- Covers a belt drive on the side of a robot's forearm, against coolant mist, chips and fingers. The same part goes on both sides: 600 a year.
- Datum: the forearm's flat joint face, with x along the forearm from the front pulley's axis.
- Screws: eleven M4, at x = 0, 89, 178, 267 and 356, each 50 mm above and below the middle line, and one at x = 406 on that line.
- The joint face is a long oval, 112 high, from x = −52 to 412.
- Inside: two pulleys with Ø42 flanges, at x = 0 and at 215 or 315, and their belt. With their screws they rise 21 mm above the face. On the side with the pulley at 315, a bearing cap round the front axis also stands above the face: its rim, Ø85 with a 0.5 mm chamfer, by 0.3 mm, its twelve M4 heads, on a Ø75 circle, by 4.3 mm, and its middle, Ø66, by 7 mm.
- The forearm reaches into machines, so every millimetre of height counts.
- It comes off whenever a belt is changed, and carries a maker's badge.

Thin sheet would rattle and need a deep drawing tool. At 600 a year a sand casting in A356 gives a stiff hood with a flat flange, from a cheap pattern.

The hood rises 28 mm. Its roof is 3.5 thick, which leaves 24.5 inside and so about 3.5 mm over the pulleys' screws. The flange is 4.5 mm thick and follows the forearm's oval. The hood is set in to 46 mm from the middle line, so that the M4 heads, at 50, sit beside it on the flange. They clear it by only 0.7 mm, and at its foot a sand casting needs a fillet of about 2 mm. The heads would ride on that, 0.4 mm up, so each has a seat milled 0.5 mm into the flange, which leaves 4 mm under it. On one side of the forearm three of the screws also hold hose clips, 8 mm wide, which reach out past the flange. The seats are therefore 14 mm wide and run out over its edge.

With a sharp edge at the joint face, the inner walls would clear the bearing cap's rim by only 0.14 mm. A cast wall strays by more, and the cover would then sit on the cap and not on its joint. The inner edge of the joint face therefore has a 1 mm chamfer, milled in the same setting, which leaves 1.1 mm.

All sides have 2° of draft and the roof's edge is rounded, for the mould and for hands. Apart from that chamfer and the screws' seats, only the joint face is milled, and it is bedded on liquid sealant, which saves a gasket groove. A raised oval pad, 104 × 46, takes the badge.

The holes are symmetrical about the middle line, so one pattern serves both sides.

The model, in build123d:

```python
"""Forearm cover. It is bedded on liquid sealant."""

import math
from collections import namedtuple
from build123d import *

LEAD_IN = 0.5
EDGE_BREAK = 0.4
SEAL_RAMP = 2
SEAL_RAMP_ANGLE = 30
PITCH = {3: 0.5, 4: 0.7, 5: 0.8, 6: 1, 8: 1.25, 10: 1.5, 12: 1.75, 14: 2}
CLEAR = {3: 3.4, 4: 4.5, 5: 5.5, 6: 6.6, 8: 9, 10: 11, 12: 13, 14: 15.5, 16: 18}
PLUG_D, SMALL_PLUG_D = 12, 8
GREASE_PLUG = {PLUG_D: (1.5, 10), SMALL_PLUG_D: (1, 8)}  # DIN 906: pitch, length
FOREARM_R = 56
FOREARM_FRONT = -52
COVER_PITCH = 89
COVER_SCREW_R = 50
FOREARM_END = 4 * COVER_PITCH
COVER_SCREWS = [(k * COVER_PITCH, z) for k in range(5) for z in (-COVER_SCREW_R, COVER_SCREW_R)] + [(FOREARM_END + COVER_SCREW_R, 0)]
COVER_FLANGE, COVER_HEIGHT, COVER_WALL, CROWN_R = 4, 28, 3.5, 46  # the flange as it is under the screws' heads
HOOD_FOOT_R, JOINT_CHAMFER = 2, 1  # the chamfer keeps the cast wall off the bearing cap's rim
COVER_SEAT, SEAT_DEPTH = (14, 14, 4), 0.5  # milled through the foot's fillet, and out over the flange's edge for the hose clips
COVER_SEATS = [(x, z + math.copysign(3, z)) if z else (x + 3, z) for x, z in COVER_SCREWS]
X, Y, Z = Vector(1, 0, 0), Vector(0, 1, 0), Vector(0, 0, 1)
WAYS = {"X": X, "Y": Y, "Z": Z}
CENTRE = [(0, 0)]
CUT = Mode.SUBTRACT


def spot(axis, at, level):
    """The point at this level along the axis; at gives its other two coordinates."""
    k = "XYZ".index(axis)
    return Vector(*at[:k], level, *at[k:])


def across(axis, level):
    return {"X": Plane.YZ.offset(level), "Y": Plane.XZ.offset(-level), "Z": Plane.XY.offset(level)}[axis]


def rod(axis, d, start, end, at=CENTRE, mode=Mode.ADD, draft=0.0):
    """Round bosses or holes along an axis; with draft they narrow toward their end."""
    length, up = abs(end - start), (Align.CENTER, Align.CENTER, Align.MIN)
    with Locations(*[Plane(spot(axis, p, start), z_dir=WAYS[axis] * (end - start)) for p in at]):
        if draft:
            Cone(d / 2, d / 2 - length * math.tan(math.radians(draft)), length, align=up, mode=mode)
        else:
            Cylinder(d / 2, length, align=up, mode=mode)


def pad(axis, start, end, sketch, mode=Mode.ADD, draft=0.0):
    """Extrudes a sketch along an axis, from one level to another."""
    way = WAYS[axis] * math.copysign(1, end - start)
    faces = [face if face.normal_at().dot(way) > 0 else -face for face in (across(axis, start) * sketch).faces()]
    return extrude(faces, amount=abs(end - start), dir=way, taper=draft, mode=mode)


def rounded(size, r, at=CENTRE):
    with BuildSketch() as sketch:
        with Locations(*at):
            RectangleRounded(*size, r)
    return sketch.sketch


def oval(length, width, at=CENTRE):
    with BuildSketch() as sketch:
        with Locations(*at):
            SlotOverall(length, width)
    return sketch.sketch


Feature = namedtuple("Feature", "name kind axis size top floor at through sunk", defaults=(CENTRE, False, 0))


def machine(features):
    for f in features:
        down = math.copysign(1, f.floor - f.top)
        if f.kind == "pocket":
            a, b, r = f.size
            pad(f.axis, f.top, f.floor, rounded((a, b), min(r, min(a, b) / 2 - 0.001), f.at), CUT)
        elif f.kind == "port":
            pitch, length = GREASE_PLUG[f.size]
            rod(f.axis, f.size, f.top, f.top + down * (length + 4), f.at, CUT)
            rod(f.axis, f.size - pitch, f.top, f.floor, f.at, CUT)
        else:
            rod(f.axis, f.size, f.top, f.floor, f.at, CUT)
        if f.kind == "tap" and not f.through:
            rod(f.axis, tap_drill(f.size), f.floor, f.floor + down * 2 * PITCH[f.size], f.at, CUT)
        if f.kind == "seat":
            rod(f.axis, f.size + 2 * LEAD_IN, f.top, f.top + down * 2 * LEAD_IN, f.at, CUT, draft=45)
        if f.kind == "sealed seat":
            mouth = f.size + 2 * SEAL_RAMP * math.tan(math.radians(SEAL_RAMP_ANGLE))
            rod(f.axis, mouth, f.top, f.top + down * 2 * SEAL_RAMP, f.at, CUT, draft=SEAL_RAMP_ANGLE)
        for level, inward in ((f.top, down), (f.floor, -down))[:f.sunk]:
            rod(f.axis, f.size + 2 * EDGE_BREAK, level, level + inward * 2 * EDGE_BREAK, f.at, CUT, draft=45)


def tap_drill(d):
    return round(d - PITCH[d] + 0.01, 1)


def cover_outline(r):
    """The long oval of the forearm and its covers, r high each way, with a blunter front."""
    front = FOREARM_FRONT + FOREARM_R - r if r > CROWN_R else -r
    with BuildSketch() as side:
        with BuildLine():
            rear = ThreePointArc((FOREARM_END, -r), (FOREARM_END + r, 0), (FOREARM_END, r))
            Polyline(rear @ 1, (front, r), (front, -r), rear @ 0)
        make_face()
        fillet(side.vertices().group_by(Axis.X)[0], r - 8)
    return side.sketch


COVER_FEATURES = [
    Feature("screw seats", "pocket", "Z", COVER_SEAT, COVER_FLANGE + SEAT_DEPTH + HOOD_FOOT_R, COVER_FLANGE, COVER_SEATS),
    Feature("screw holes", "drill", "Z", CLEAR[4], 0, COVER_FLANGE, COVER_SCREWS, True),
]


def crown(wall=0):
    with BuildPart() as form:
        pad("Z", -2, COVER_HEIGHT - wall, cover_outline(CROWN_R - wall), draft=2)
        fillet(form.edges().group_by(Axis.Z)[-1], 10 - wall)
    return form.part


def cover_skin(stock=0):
    with BuildPart() as skin:
        add(crown())
        pad("Z", -2, COVER_FLANGE + SEAT_DEPTH, cover_outline(FOREARM_R), draft=2)
        flange_top = skin.faces().filter_by(Axis.Z).sort_by(Axis.Z)[-2]  # the roof is the last
        fillet(flange_top.inner_wires()[0].edges(), HOOD_FOOT_R)
        pad("Z", COVER_HEIGHT, COVER_HEIGHT + 1, oval(104, 46, [(FOREARM_END / 2, 0)]), draft=20)  # the pad for the badge
        split(bisect_by=across("Z", -stock))
    return skin.part


with BuildPart() as cover:
    add(cover_skin())
    add(crown(COVER_WALL), mode=CUT)
    joint_face = cover.faces().sort_by(Axis.Z)[0]
    chamfer(joint_face.inner_wires()[0].edges(), JOINT_CHAMFER)
    machine(COVER_FEATURES)

result = cover.part
```
